This part joins a palletizing robot's waist to its stand; heights run from its underside, angles about the waist axis from the rear. Below are eight M24 bolts on an 800 mm circle, at 37.5° and 52.5° in each quadrant, two of them, at 52.5° and 232.5°, in 35 mm guide sleeves that enter 20 mm. Above, at height 175, sits a 430 mm reducer case, tapped 18 × M16 on 398 mm from −5° on; a 170 × 12 mm shaft seal ends at 163. At 90° and 320 mm radius a 69.85 mm stop pin tilts 13° either way on a 25 mm dowel at height 60, and takes 110 kN at height 350. The rear houses boards of 110 × 160 and 110 × 80 mm behind a 480 × 124 mm connector plate, with cables leading to the middle. The robot brings 30 kN m of overturning moment and 12.2 kN m of torque. Dusty hall; 800 a year.

Seat, cable tunnel, electrical box and stop all belong in one stiff body, which suits a cored sand casting in ductile iron. At 800 a year the pattern pays.

The base is 1,136 mm long and 780 wide, and its plinth has walls of about 15 mm. A cone rises from it to the reducer's seat, where a 6 mm deep recess centres the case. The M16 screws go up through the roof from spot faces, where it is 40 mm thick. The cable tunnel reaches height 150, above these spot faces, and so starts 225 mm behind the axis, which leaves 15 mm of iron beyond the nearest head. From 200 mm on, it would cut away 45% of the seat under the screw head at −5° and 23% of that at 15°.

Only four pads at the bolts, each about 69 × 154 mm, touch the stand, so little area needs milling and the casting can't rock on its middle.

A post rises to height 180 round the stop pin, which bends over its edge in an overrun. The pin's pocket is open below, so that dirt falls through. The blow brings 110 kN × 0.32 m = 35 kN m, or 11 kN sideways at each bolt.

The rear box opens upward for the boards and backward for the plugs.

The part in CadQuery (millimetres):

```python
"""Base."""

import math
import cadquery as cq


def polar(radius, angle):
    return radius * math.cos(math.radians(angle)), radius * math.sin(math.radians(angle))


def ring(radius, count, start=0):
    return [polar(radius, start + 360 * k / count) for k in range(count)]


def grid(xs, ys):
    return [(x, y) for x in xs for y in ys]


def both(size):
    return -size, size


def level(z, x=0, y=0):
    """A workplane that looks up."""
    return cq.Workplane("XY", origin=(x, y, z))


def under(z, x=0, y=0):
    """A workplane that looks down."""
    return cq.Workplane(cq.Plane((x, y, z), (1, 0, 0), (0, 0, -1)))


def side(y):
    """A workplane that looks to -y, with z upwards."""
    return cq.Workplane("XZ", origin=(0, y, 0))


DRAFT = 1.5
STOCK = 3  # left on cast faces that are machined
LEAD_IN = 0.8
TOOLING = 8  # holes by which a casting is screwed to the machine's table
PITCH = {3: 0.5, 6: 1, 8: 1.25, 14: 1.5}
CLEAR = {16: 17.5, 24: 26}
TUBE_SEAL_OUTER = 170
WAIST_CASE_R, WAIST_CASE_PCR, WAIST_SCREW, WAIST_SCREWS = 215, 199, 16, 18
BASE_FRONT, BASE_REAR, BASE_HALF, PLINTH_H, BASE_SOLE = -414, 722, 390, 76, 6
BASE_BOLTS = [polar(400, quarter + angle) for quarter in (0, 90, 180, 270) for angle in (37.5, 52.5)]
BASE_FEET = [cq.Location((0, 0, 0), (0, 0, 1), angle) for angle in (45, 135, 225, 315)]
GUIDE_SLEEVE_OUTER, GUIDED_BOLTS, SLEEVE_IN_BASE = 35, BASE_BOLTS[1::4], 20
BASE_DRAINS = grid((-370,), (-100, 0, 100)) + grid(both(160), both(352))
BOLT_SEAT_Z, BASE_PAD_D, BASE_PAD_SPOTS = 80, 170, ring(390, 4, 45)
LIFTING_EAR, LIFTING_EAR_Y, LIFTING_HOLE, LIFTING_NOTCH_Z = (366, 160, 43), (352, 386), 36, 118  # ear: x, z, radius
WAIST_SEAT_Z, WAIST_ROOF_Z, SPIGOT = 175, 135, 6
BOX_X, BOX_TOP, BOX_FLOOR, BOX_HALF = (425, 637), 200, 20, 365
BOX_WALL_X = 655
BOX_SIDE = [(318, BASE_SOLE), (662, BASE_SOLE), (BASE_REAR, 175, 10), (BASE_REAR, BOX_TOP), (418, BOX_TOP, 15), (398, 174, 15), (322, 174, 12)]
BASE_CONE = [(0, 60), (345, 60), (335, PLINTH_H + 2), (255, 125, 60), (232, 150, 30), (230, WAIST_SEAT_Z + SPIGOT, 4), (0, WAIST_SEAT_Z + SPIGOT)]
BASE_VAULT = [(0, -40), (322, -40), (320, 68, 20), (222, WAIST_ROOF_Z - STOCK, 10), (0, WAIST_ROOF_Z - STOCK)]
BASE_RAMP, BASE_RAMP_HALF = [(90, 60), (340, 60), (340, 172), (300, 168, 40)], 292
RAMP_ROOM, RAMP_ROOM_Y = [(205, 50), (400, 50), (400, 152), (300, 152, 25), (205, 104)], (122, 204)
RAMP_VENTS, RAMP_VENT_D = grid((268,), both(160)), 24
SOLE_NOTCH = (235, 355)
LID_X = (452, 654)
LID_Y, HATCH_Y = (-352, 128), (132, 352)
LID_RIM, LID_EDGE = 22, 10
PANEL = cq.Workplane("YZ", origin=(BOX_WALL_X, 0, 92))  # connector plate
PANEL_SIZE = (480, 124)
GROMMET_Z, GROMMET_HOLE = 66, (80, 15)  # shuts the box off from the tunnel
MAIN_BOARD, MAIN_BOARD_AT = (110, 160), (555, -220)
BRAKE_BOARD, BRAKE_BOARD_AT = (110, 80), (555, 275)
BATTERY_POSTS = [(590 + x, -95) for x in both(34)]
EARTH_AT = (600, 190)
BOARD_EDGE = 6
BOSS_TOP = 30
ZERO_X, ZERO_Y, ZERO_Z = 5, -320, 92  # seat of a bracket whose tip shows where the waist stands at 0
ZERO_FOOT_HOLES = grid(both(85), (-27,))
STOP_R, STOP_TOP, STOP_PIVOT_Z, STOP_TILT = 320, 180, 60, 13
STOP_PIN_D = 69.85
STOP_PIN_Z = (-30, 325)
STOP_DOWEL = 25
STOP_POST, STOP_POST_Y = [(-150, 60), (150, 60), (104, STOP_TOP, 10), (-104, STOP_TOP, 10)], (220, 382)
STOP_ROOT, STOP_ROOT_Z = (-75, 75, -66, 80, 12), 32  # the post's root in the vault
WAIST_CLOCK = -5
WAIST_CASE_SCREWS = ring(WAIST_CASE_PCR, WAIST_SCREWS, WAIST_CLOCK)
TUBE_BODY = 147
TUBE_SEAL_Z = 163
ZERO_HOLE, WAIST_ZERO = 8, (82, 272)  # with an axis at 0, a gauge pin passes through a reamed hole in both its links
PLUG = 14
CABLE_CLAMP, CABLE_CLAMP_SCREWS = (30, 64), grid((0,), both(23))


def outline(plane, nodes):
    """A closed wire on a workplane from corners (x, y) and rounded corners (x, y, r)."""
    corners = [cq.Vector(node[0], node[1], 0) for node in nodes]
    turns = []
    for k, node in enumerate(nodes):
        corner = corners[k]
        if len(node) == 3:
            come = (corner - corners[k - 1]).normalized()
            go = (corners[(k + 1) % len(nodes)] - corner).normalized()
            half = come.getAngle(go) / 2
            back = node[2] * math.tan(half)
            inward = (go - come).normalized() * (node[2] * (1 / math.cos(half) - 1))
            turns.append((corner - come * back, corner + inward, corner + go * back))
        else:
            turns.append((corner,))
    wire = plane.moveTo(turns[0][-1].x, turns[0][-1].y)
    for turn in turns[1:] + turns[:1]:
        wire = wire.lineTo(turn[0].x, turn[0].y)
        if len(turn) == 3:
            wire = wire.threePointArc((turn[1].x, turn[1].y), (turn[2].x, turn[2].y))
    return wire.close()


def oblong(plane, x0, x1, y0, y1, radius):
    return outline(plane, [(x0, y0, radius), (x1, y0, radius), (x1, y1, radius), (x0, y1, radius)])


def turned(profile):
    """A solid about z from (radius, z) corners."""
    return outline(cq.Workplane("XZ"), profile).revolve(360, (0, 0, 0), (0, 1, 0))


def copies(tool, places):
    return tool.newObject([tool.val().moved(place) for place in places])


def spread(tool, plane, spots=((0, 0),)):
    """The tool at each spot of a workplane."""
    return copies(tool, [plane.plane.location * cq.Location((x, y, 0)) for x, y in spots])


def drill(d, depth):
    return turned([(0, 0), (d / 2, 0), (d / 2, -depth), (0, -depth - 0.3 * d)])


def bore(d, depth):
    """Flat-bottomed, H7, with a lead-in."""
    r = d / 2
    return turned([(0, 0), (r + LEAD_IN, 0), (r, -LEAD_IN), (r, -depth), (0, -depth)])


def tap(d, depth):
    core, deep = round(d - PITCH[d] + 0.01, 1), depth + 3 * PITCH[d]
    return turned([(0, 0), (d / 2, 0), (d / 2, -depth), (core / 2, -depth), (core / 2, -deep), (0, -deep - 0.3 * core)])


def corners_of(at, size, edge):
    return [(at[0] + x, at[1] + y) for x, y in grid(both(size[0] / 2 - edge), both(size[1] / 2 - edge))]


def middle(span):
    return (span[0] + span[1]) / 2


def length_of(span):
    return span[1] - span[0]


def lid_size(span):
    return length_of(LID_X), length_of(span)


def rim_screws(size):
    """Round a cover, 120 apart at most."""
    xs, ys = ([span * (k / count - 0.5) for count in [math.ceil(span / 120)] for k in range(count + 1)] for span in (s - 2 * LID_EDGE for s in size))
    return grid(xs, both(ys[-1])) + grid(both(xs[-1]), ys[1:-1])


BOARD_POSTS = corners_of(MAIN_BOARD_AT, MAIN_BOARD, BOARD_EDGE) + corners_of(BRAKE_BOARD_AT, BRAKE_BOARD, BOARD_EDGE)
BASE_CLAMP = (42, 505, 0)  # z, x, y
WAIST_DRAIN = polar(108, 135)  # reached from below, through a 260 hole in the stand's top


def plinth(plane, inset):
    front, half = BASE_FRONT + inset, BASE_HALF - inset
    return outline(plane, [(front, -half, 280 - inset), (410, -half), (410, half), (front, half, 280 - inset)])


def stop_slot(plane, z):
    """The stop pin's pocket at a height: the tilted pin lies along either end of it."""
    tilt = math.radians(STOP_TILT)
    return plane.slot2D(2 * (z - STOP_PIVOT_Z) * math.tan(tilt) + STOP_PIN_D / math.cos(tilt), STOP_PIN_D + 4)


def stop_pocket():
    """Open below, so that dirt falls through."""
    waist, top = STOP_PIVOT_Z - STOP_PIN_Z[0], STOP_TOP + 10
    lower = stop_slot(level(waist, 0, STOP_R), waist)
    pocket = stop_slot(lower.workplane(offset=top - waist), top).loft(ruled=True)
    return pocket.union(stop_slot(level(waist - 80, 0, STOP_R), waist).extrude(80))


def base_body():
    base = plinth(level(BASE_SOLE), 0).extrude(PLINTH_H - BASE_SOLE, taper=DRAFT).faces(">Z").edges().fillet(8)
    base = base.union(turned(BASE_CONE))

    # connection box, with the cable tunnel and the ramp that run to it
    box = (oblong(level(BASE_SOLE), 300, BASE_REAR + 4, -BASE_HALF - 2, BASE_HALF + 2, 14)
           .extrude(BOX_TOP - BASE_SOLE, taper=DRAFT).faces(">Z").edges().fillet(7))
    base = base.union(outline(side(2 * BASE_HALF), BOX_SIDE).extrude(4 * BASE_HALF).intersect(box))
    tunnel_top = 125 - 108 * math.tan(math.radians(8))
    base = base.union(outline(cq.Workplane("YZ", origin=(150, 0, 0)),
                              [(-125, 60), (125, 60), (tunnel_top, 168, 24), (-tunnel_top, 168, 24)]).extrude(290))
    ramp = oblong(level(60), 80, 360, *both(BASE_RAMP_HALF), 5).extrude(120, taper=DRAFT)
    base = base.union(outline(side(BASE_HALF), BASE_RAMP).extrude(2 * BASE_HALF).intersect(ramp))

    base = base.union(oblong(level(ZERO_Z - 30, ZERO_X, ZERO_Y), -120, 120, -54, 40, 10)
                      .extrude(30, taper=DRAFT).faces(">Z").edges().fillet(3))
    post = oblong(level(60), -170, 170, *STOP_POST_Y, 5).extrude(STOP_TOP, taper=DRAFT)
    base = base.union(outline(side(BASE_HALF), STOP_POST).extrude(200).intersect(post))

    notch = oblong(level(LIFTING_NOTCH_Z), 310, 402, BASE_RAMP_HALF + 1, LIFTING_EAR_Y[0], 4).extrude(100, taper=-DRAFT)
    base = base.cut(notch).cut(notch.mirror("XZ"))
    ear = (side(LIFTING_EAR_Y[0]).center(*LIFTING_EAR[:2]).circle(LIFTING_EAR[2]).extrude(-50)
           .intersect(oblong(level(LIFTING_EAR[1]), 310, 420, *(y + 2 for y in LIFTING_EAR_Y), 4).extrude(50, taper=DRAFT)))
    base = base.union(ear).union(ear.mirror("XZ"))

    foot = oblong(under(BASE_SOLE, 400), -45, 26, -78, 78, 22).extrude(BASE_SOLE + STOCK, taper=10)
    base = base.union(copies(foot, BASE_FEET))
    base = base.union(level(70).pushPoints(BASE_BOLTS).circle(32).extrude(BOLT_SEAT_Z + STOCK - 70, taper=8))
    return base.cut(level(BOLT_SEAT_Z + STOCK).pushPoints(BASE_BOLTS).circle(29).extrude(110, taper=-DRAFT))


def base_rooms():
    """The vault under the reducer, the cable tunnel, the connection box and the guarded bay behind it."""
    rooms = plinth(level(-40), 15).extrude(PLINTH_H + 26)
    rooms = rooms.union(oblong(level(50), 334, 409, -276, 276, 10).extrude(108).faces(">Z").edges().fillet(8))
    rooms = rooms.union(oblong(level(50), 335, 408, -370, 370, 10).extrude(LIFTING_NOTCH_Z - 66).faces(">Z").edges().fillet(8))
    ramp_room = outline(side(RAMP_ROOM_Y[1]), RAMP_ROOM).extrude(length_of(RAMP_ROOM_Y))
    rooms = rooms.union(ramp_room).union(ramp_room.mirror("XZ"))
    rooms = rooms.cut(copies(oblong(level(-50, 400), -48, 90, -88, 88, 30).extrude(68), BASE_FEET))
    rooms = rooms.cut(spread(turned([(0, 0), (27, 0), (27, 60), (36, 80), (36, 200), (0, 200)]), level(0), BASE_BOLTS))
    rooms = rooms.cut(oblong(level(BASE_SOLE + 2), 250, 440, -108, 108, 5).extrude(200))
    rooms = rooms.union(turned(BASE_VAULT))
    rooms = rooms.cut(oblong(level(STOP_ROOT_Z, 0, STOP_R), *STOP_ROOT).extrude(110))
    rooms = rooms.union(stop_pocket())
    sole_notch = oblong(side(BASE_HALF + 8), *SOLE_NOTCH, -20, BASE_SOLE + 8, 7).extrude(25)
    rooms = rooms.union(sole_notch).union(sole_notch.mirror("XZ"))
    rooms = rooms.union(level(100).circle((TUBE_BODY + 8) / 2).extrude(120))
    rooms = rooms.union(oblong(level(BOX_FLOOR), 225, BOX_X[0] - GROMMET_HOLE[1], -95, 95, 10)
                        .extrude(130).faces(">Z").edges().fillet(9))  # starts clear of the seats under the reducer's screws
    rooms = rooms.union(cq.Workplane("YZ", origin=(BOX_X[0] + 5, 0, GROMMET_Z))
                        .circle(GROMMET_HOLE[0] / 2).extrude(-GROMMET_HOLE[1] - 10))
    rooms = rooms.union(oblong(level(BOX_FLOOR), *BOX_X, -BOX_HALF, BOX_HALF, 15)
                        .extrude(BOX_TOP - 18 - BOX_FLOOR).faces(">Z").edges().fillet(8))
    for span in (LID_Y, HATCH_Y):
        x, y = (s / 2 - LID_RIM for s in lid_size(span))
        rooms = rooms.union(oblong(level(BOX_TOP - 30, middle(LID_X), middle(span)), -x, x, -y, y, 12).extrude(60))
    x, y = (s / 2 - LID_RIM for s in PANEL_SIZE)
    rooms = rooms.union(oblong(PANEL.workplane(offset=-30), -x, x, -y, y, 12).extrude(60))
    rooms = rooms.union(outline(side(BOX_HALF), [(BOX_WALL_X, -40), (780, -40), (780, 168), (672, 168), (672, 230), (BOX_WALL_X, 230)])
                        .extrude(2 * BOX_HALF))
    rooms = rooms.cut(level(BOX_FLOOR - 1).pushPoints([*BOARD_POSTS, *BATTERY_POSTS, EARTH_AT])
                      .circle(9).extrude(BOSS_TOP + 1 - BOX_FLOOR, taper=8))
    # a cast seat for a cable clamp, drawn down from its top
    x, y = (size / 2 + 2 for size in CABLE_CLAMP)
    rooms = rooms.cut(oblong(under(*BASE_CLAMP), -x, x, -y, y, 8).extrude(30, taper=-3))
    return rooms.union(turned([(0, WAIST_SEAT_Z - 4), (176, WAIST_SEAT_Z - 4), (178, WAIST_SEAT_Z + STOCK),
                               (WAIST_CASE_R - STOCK, WAIST_SEAT_Z + STOCK), (WAIST_CASE_R - STOCK, 220), (0, 220)]))


base = base_body().cut(base_rooms())

# tooling holes, pads, sleeves and spot faces
over = STOCK + 1
base = (
    base.cut(spread(drill(TOOLING, 80), level(PLINTH_H), BASE_DRAINS))
    .cut(level(-over).pushPoints(BASE_PAD_SPOTS).circle(BASE_PAD_D / 2).extrude(over))
    .cut(spread(bore(GUIDE_SLEEVE_OUTER, SLEEVE_IN_BASE).mirror("XY"), level(0), GUIDED_BOLTS))
    .cut(level(BOLT_SEAT_Z).pushPoints(BASE_BOLTS).circle(23).extrude(over))
    .cut(level(WAIST_ROOF_Z - over).pushPoints(WAIST_CASE_SCREWS).circle(14).extrude(over))
)

# seats of the reducer and of the tube's seal
base = (
    base.cut(spread(bore(2 * WAIST_CASE_R, SPIGOT), level(WAIST_SEAT_Z + SPIGOT)))
    .cut(spread(bore(TUBE_SEAL_OUTER, TUBE_SEAL_Z - WAIST_ROOF_Z + STOCK).mirror("XY"), level(WAIST_ROOF_Z - STOCK)))
)

# foundation bolts, lifting ears, vents, covers, brackets, boards and the reducer's screws
lifting_hole = side(BASE_HALF).center(*LIFTING_EAR[:2]).circle(LIFTING_HOLE / 2).extrude(42)
base = (
    base.cut(spread(drill(CLEAR[24], BOLT_SEAT_Z + 1), level(BOLT_SEAT_Z), BASE_BOLTS))
    .cut(spread(drill(RAMP_VENT_D, 45), level(165), RAMP_VENTS))
    .cut(lifting_hole)
    .cut(lifting_hole.mirror("XZ"))
    .cut(spread(tap(6, 11), PANEL, rim_screws(PANEL_SIZE)))
    .cut(spread(tap(8, 14), level(ZERO_Z, ZERO_X, ZERO_Y), ZERO_FOOT_HOLES))
    .cut(spread(tap(8, 14), side(-BASE_HALF), grid((5,), (28, 54))))
    .cut(spread(tap(3, 8), level(BOSS_TOP), BOARD_POSTS + BATTERY_POSTS))
    .cut(spread(tap(6, 12), level(BOSS_TOP), [EARTH_AT]))
    .cut(spread(tap(6, 11), level(*BASE_CLAMP), CABLE_CLAMP_SCREWS))
)
for span in (LID_Y, HATCH_Y):
    base = base.cut(spread(tap(6, 10), level(BOX_TOP, middle(LID_X), middle(span)), rim_screws(lid_size(span))))
base = (
    base.cut(spread(bore(STOP_DOWEL, BASE_HALF - STOP_R - STOP_ROOT[2] + 3),
                    cq.Workplane("ZX", origin=(0, BASE_HALF - 1, STOP_PIVOT_Z))))
    .cut(spread(tap(PLUG, 13).mirror("XY"), level(WAIST_ROOF_Z - STOCK), [WAIST_DRAIN]))
    .cut(spread(drill(8, 42).mirror("XY"), level(WAIST_ROOF_Z - STOCK), [WAIST_DRAIN]))
    .cut(spread(bore(ZERO_HOLE, 20), level(STOP_TOP), [WAIST_ZERO]))
    .cut(spread(drill(CLEAR[WAIST_SCREW], 45), level(WAIST_SEAT_Z), WAIST_CASE_SCREWS))
)

result = base
```
